Formed ABS covers on a mobile robot hang from its deck, each by two small links; this is one of them. Datum is the cover's top edge where it meets the deck. The cover's wall is 3.2 mm thick, and its underside falls 3° going away from the deck. The deck's edge starts 2 mm from the datum, its underside lies 4 mm below it, and an M5 countersunk screw comes down through the deck at 16 mm. A cover weighs about 1 kg, and gets knocked and taken off for service. Eight per robot make 160 a year.

The tab has to bond to ABS and take a screw that is undone now and then. ABS bonds well to its own kind, and a milled block needs no tooling even at 160 a year.

The part is 24 mm wide and 39 long. On the cover's side a 12 mm land follows the 3° slope, so the adhesive layer is even; it gives 24 × 12 = 288 mm² for half a cover's weight, about 5 N. On the deck's side a flat seat runs from 2 to 26 mm, at 4 mm below the datum, so the cover's top comes out at its set height when the screw pulls up.

The block is 14 mm deep under the seat and is tapped M5 right through. That long thread makes up for the soft plastic.

The part in build123d (millimetres):

```python
"""Cover tab."""

from math import radians, tan
from build123d import *

class Sizes:
    """Named sizes that belong together."""

    def __init__(self, **sizes):
        self.__dict__.update(sizes)


COVER_TOP = 368
COVER_T = 3.2
DRAFT = 3
DECK_Z = 372
DECK_T = 8
PITCH = {3: 0.5, 4: 0.7, 5: 0.8, 6: 1, 8: 1.25, 12: 1.75, 16: 1.5, 20: 1.5}  # M16 and M20 as on cable glands
TAP_DRILL = {3: 2.5, 4: 3.3, 5: 4.2, 6: 5, 8: 6.8, 12: 10.2, 16: 14.5, 20: 18.5}
POINT = 0.5 / tan(radians(59))  # height of a drill's point for each mm across
Z = Vector(0, 0, 1)
CUT = Mode.SUBTRACT


def outline(points, plane=Plane.XY):
    """A closed sketch through (u, v) corners; (u, v, r) rounds that corner."""
    corners = [p[:2] for p in points]
    clockwise = sum(a[0] * b[1] - a[1] * b[0] for a, b in zip(corners, corners[1:] + corners[:1])) < 0
    with BuildSketch(plane) as sketch:
        Polygon(*(corners[::-1] if clockwise else corners), align=None)
        for u, v, r in (p for p in points if len(p) == 3):
            fillet(sketch.vertices().sort_by_distance((u, v, 0))[0], r)
    return sketch.sketch


def hole(at, way, d, depth, kind="drill", through=True, sink=0, bore=None):
    """kind: drill, ream or tap; sink: a countersink's diameter; bore: a counterbore's diameter and depth."""
    return Sizes(at=Vector(at), way=Vector(way), d=d, depth=depth, kind=kind, through=through, sink=sink, bore=bore)


def tapped(at, way, m, depth, through=False):
    return hole(at, way, m, depth, "tap", through)


def pilot_of(h):
    """Diameter and depth of the drill that goes ahead of a tap or reamer."""
    if h.kind == "tap":
        return TAP_DRILL[h.d], h.depth + (0 if h.through else 3 * PITCH[h.d])
    if h.kind == "ream":
        return round(h.d - (0.1 if h.d <= 6 else 0.2 if h.d <= 13 else 0.5), 1), h.depth + (0 if h.through else 0.6)
    return h.d, h.depth


def drill(holes):
    """Cuts the holes in the piece that is being built."""
    tools = []
    for h in holes:
        d, depth = pilot_of(h)
        top = h.sink or (h.bore[0] if h.bore else h.d)
        mouth = [(top, 0), (h.d, (top - h.d) / 2)] if h.sink else [h.bore, (h.d, h.bore[1])] if h.bore else []
        tip = [(d, h.depth), (d, depth)] if depth > h.depth else []
        over = 1 if h.sink else 0.01
        corners = [(0, -over), (top + 2 * bool(h.sink), -over), *mouth, (h.d, h.depth), *tip, (0, depth + (0 if h.through else POINT * d))]
        face = Face(Wire.make_polygon([(across / 2, 0, z) for across, z in corners]))
        tools.append(Plane(h.at, z_dir=h.way).location * Solid.revolve(face, 360, Axis.Z))
    add(tools, mode=CUT)


SLOPE = tan(radians(DRAFT))
TAB_HOLE = tapped((0, 16, DECK_Z - DECK_T - COVER_TOP), -Z, 5, 14, True)

seat = TAB_HOLE.at.Z
with BuildPart() as part:
    extrude(outline([(-13, -COVER_T - 13 * SLOPE), (-1, -COVER_T - SLOPE), (2, seat), (26, seat), (26, seat - 14, 3), (-13, seat - 14, 8)], Plane.YZ), 12, both=True)
    drill([TAB_HOLE])

result = part.part
```
